Inside the end of a robot's shoulder barrel, under a removable cap, one length of harness has to end and the next begin, so that either can be changed alone. Measured from the barrel's axis, two M4 standoffs at (±45.25, 45.25) mm carry the part; eight snap-in sockets made for 1.5 mm sheet, four of 13 × 7.5 mm and four of 9 × 5.5 mm, must face the cap, which leaves about 40 mm and whose side is at radius 68.3 mm there. The arriving bundle, 20 × 9 mm, climbs between the barrel's wall at radius 64.5 mm and a brake of radius 42 mm whose back is 44.5 mm below the standoffs' tops, and must be tied beside it; the leaving bundle, 9 × 8 mm, goes down the axis, twists by ±130° and must be held there. One of the cap's screws stands at (0, 64) mm; its boss in the barrel reaches in to 58.5 mm from the axis, and its well in the cap, 14 mm wide, to 56.9 mm.

Sockets, arriving cables and leaving cables can all be held by one sheet, so this is 1.5 mm galvanised steel, laser cut and bent twice.

The sockets sit in two rows of four, the large ones 36 mm from the axis and the small ones at 46 mm. Each window is 0.2 mm larger than its socket. At 16 mm pitch 2.8 mm of metal remains between the large windows.

One tab, 23 mm wide, bends down into the barrel and ends about 48 mm below the sheet. Its inner face is at 54.5 mm, so the 9 mm bundle ends at 45.5 mm and clears the brake by 3.5 mm. The tab's outer face, at 56 mm, clears the cap's screw well by 0.9 mm. A narrow tongue reaches toward the axis and turns up toward the cap. Its face is 4 mm off centre, which puts the leaving bundle on the axis, where it twists without being dragged sideways. Notches in both tabs keep the cable ties from sliding.

The ears round the screws are 7 mm wide, as wide as the screws' heads, and end 67.5 mm from the axis, 0.8 mm short of the cap's side. Plate and cap can each shift 0.25 mm on their screws, so at least 0.3 mm remains; ears 8 mm wide would end only 0.3 mm short and could touch. This leaves 1.25 mm of steel outside the holes.

The sockets of a row are all alike, and nothing in their shape tells them apart; a large plug in the wrong one can drive the wrong motor and release the wrong joint's brake. So the laser that cuts the sheet also etches each column with its joint's name, J1 to J4, 3 mm high and 0.1 mm deep, in the 4 mm strip between the large windows and the edge toward the axis, on the face toward the cap. The plate hangs below the axis, so the names have their tops toward it. The plugs are as alike as the sockets, and the etched names are no help with an unmarked plug; the harness's designer is therefore asked to mark every cable that ends here with the same name, beside its plug or socket.

The model, in CadQuery:

```python
"""Shoulder plug plate."""

import math
import cadquery as cq

BARREL_D = 142
CAP_SCREW_INSET = 7
SHEET_T = 1.5
TIE_NOTCH = (1.5, 4.6)
MOTOR_PLUG = (13, 7.5)
ENCODER_PLUG = (9, 5.5)
PLUG_PLAY = 0.2
CLEARANCE = {3: 3.4, 4: 4.5, 5: 5.5, 6: 6.6, 8: 9}


def polar(radius, degrees):
    return radius * math.cos(math.radians(degrees)), radius * math.sin(math.radians(degrees))


PLATE_SCREW_ANGLES = (45, 135)


class Tab:
    """A tab bent square to its sheet, with an inside radius of one thickness. Its outer face lies at y and looks along way; heights run from the sheet's far side."""

    def __init__(self, y, way, up, width, height, cuts, t=SHEET_T):
        self.y = y
        self.way = way
        self.up = up
        self.width = width
        self.height = height
        self.cuts = cuts  # windows and notches: offset along x, height, width, length
        self.t = t

    @property
    def root(self):
        return self.y - 2 * self.t * self.way

    def z(self, height):
        return height if self.up > 0 else self.t - height


def tie_tab(y, way, up, width, tie):
    """A tab with a notch in each edge for a cable tie at that height."""
    deep, long = TIE_NOTCH
    return Tab(y, way, up, width + 2 * deep, tie + long / 2 + 2, tuple((side * (width / 2 + deep), tie, 2 * deep, long) for side in (1, -1)))


def window(plug):
    return plug[0] + PLUG_PLAY, plug[1] + PLUG_PLAY


BUNDLES = {"J1": (20, 9), "J2": (9, 8)}
AXIS_TIE_Z = 6.5


class PlugPlate:
    """Parts the harness at a barrel's end. One bundle comes from +y along an inward tab; the next starts at the plugs and is tied on the joint's axis."""

    def __init__(self, cap_d, near, edge, tie, coming, going, motor_plugs, encoder_plugs):
        self.cap_d = cap_d
        self.near = near  # its edge toward the axis
        self.edge = edge  # the face that the coming bundle lies on
        self.tie = tie
        self.coming = coming
        self.going = going
        self.motor_plugs = motor_plugs
        self.encoder_plugs = encoder_plugs

    @property
    def screws(self):
        return [polar(self.cap_d / 2 - CAP_SCREW_INSET, angle) for angle in PLATE_SCREW_ANGLES]

    @property
    def tabs(self):
        wide, high = BUNDLES[self.going]
        return [tie_tab(high / 2, -1, 1, wide, AXIS_TIE_Z), tie_tab(self.edge + SHEET_T, 1, -1, BUNDLES[self.coming][0], self.tie)]


SHOULDER_COLUMNS, SHOULDER_ROWS = {"J1": 24, "J2": -24, "J3": -8, "J4": 8}, (36, 46)
SHOULDER_PLATE = PlugPlate(BARREL_D, 28, 54.5, 45, "J1", "J2", *[{name: (x, y) for name, x in SHOULDER_COLUMNS.items()} for y in SHOULDER_ROWS])


def plug_plate_foot(plate):
    (x, y), (tongue, far) = plate.screws[0], plate.tabs
    foot = (
        cq.Workplane("XY")
        .moveTo(0, (plate.near + far.root - 1.5) / 2)
        .rect(2 * x - 8, far.root - 1.5 - plate.near)
        .extrude(SHEET_T)
        .edges("|Z")
        .fillet(3)
    )
    for side in (1, -1):
        # ends 0.8 short of the cap's side, as both can shift
        foot = foot.moveTo(side * (x - 4), y - 4).slot2D(8 * math.sqrt(2) + 7, 7, side * 45).extrude(SHEET_T)
    # The flat strips that lead up to the bends.
    for tab, length in ((tongue, plate.near), (far, 3)):
        foot = foot.moveTo(0, tab.root - tab.way * length / 2).rect(tab.width, length).extrude(SHEET_T)
    foot = foot.pushPoints(plate.screws).circle(CLEARANCE[4] / 2).cutBlind(SHEET_T)
    for plug, spots in ((MOTOR_PLUG, plate.motor_plugs), (ENCODER_PLUG, plate.encoder_plugs)):
        foot = foot.pushPoints(list(spots.values())).rect(*window(plug)).cutBlind(SHEET_T)
    return foot


NAME_HEIGHT, NAME_PITCH, NAME_STROKE, NAME_DEPTH = 3, 2.3, 0.3, 0.1
STROKES = {  # each letter as one path, on a grid 1 wide and 2 high
    "J": ((1, 2), (1, 0), (0, 0), (0, 0.7)), "1": ((0.5, 2), (0.5, 0)), "2": ((0, 2), (1, 2), (1, 1), (0, 1), (0, 0), (1, 0)),
    "3": ((0, 2), (1, 2), (1, 1), (0, 1), (1, 1), (1, 0), (0, 0)), "4": ((0, 2), (0, 1), (1, 1), (1, 2), (1, 0)),
}


def column_names(plate):
    """Each joint's name, between its large window and the edge toward the axis. The plate hangs below the axis, so the letters' tops are toward it."""
    grid = (NAME_HEIGHT - NAME_STROKE) / 2
    names = cq.Workplane("XY", origin=(0, 0, SHEET_T - NAME_DEPTH))
    for name, (column, row) in plate.motor_plugs.items():
        middle = (plate.near + row - window(MOTOR_PLUG)[1] / 2) / 2
        for letter, side in zip(name, (1, -1)):
            stops = [(column + side * NAME_PITCH / 2 - (u - 0.5) * grid, middle - (v - 1) * grid) for u, v in STROKES[letter]]
            for (x0, y0), (x1, y1) in zip(stops, stops[1:]):
                names = (
                    names.moveTo((x0 + x1) / 2, (y0 + y1) / 2)
                    .rect(abs(x1 - x0) + NAME_STROKE, abs(y1 - y0) + NAME_STROKE)
                    .extrude(NAME_DEPTH)
                )
    return names


sheet = plug_plate_foot(SHOULDER_PLATE)

for tab in SHOULDER_PLATE.tabs:
    inner, start = tab.y - tab.way * tab.t, tab.root - tab.way
    bend = (
        cq.Workplane("YZ")
        .moveTo(start, tab.z(0))
        .lineTo(tab.root, tab.z(0))
        .tangentArcPoint((tab.y, tab.z(2 * tab.t)), relative=False)
        .lineTo(tab.y, tab.z(tab.height))
        .lineTo(inner, tab.z(tab.height))
        .lineTo(inner, tab.z(2 * tab.t))
        .tangentArcPoint((tab.root, tab.z(tab.t)), relative=False)
        .lineTo(start, tab.z(tab.t))
        .close()
        .extrude(tab.width / 2, both=True)
    )
    for x, height, width, length in tab.cuts:
        bend = bend.cut(cq.Workplane("XY", origin=(x, (tab.y + inner) / 2, tab.z(height))).box(width, tab.t, length))
    sheet = sheet.union(bend)

sheet = sheet.cut(column_names(SHOULDER_PLATE))  # etched on the face toward the cap

result = sheet
```
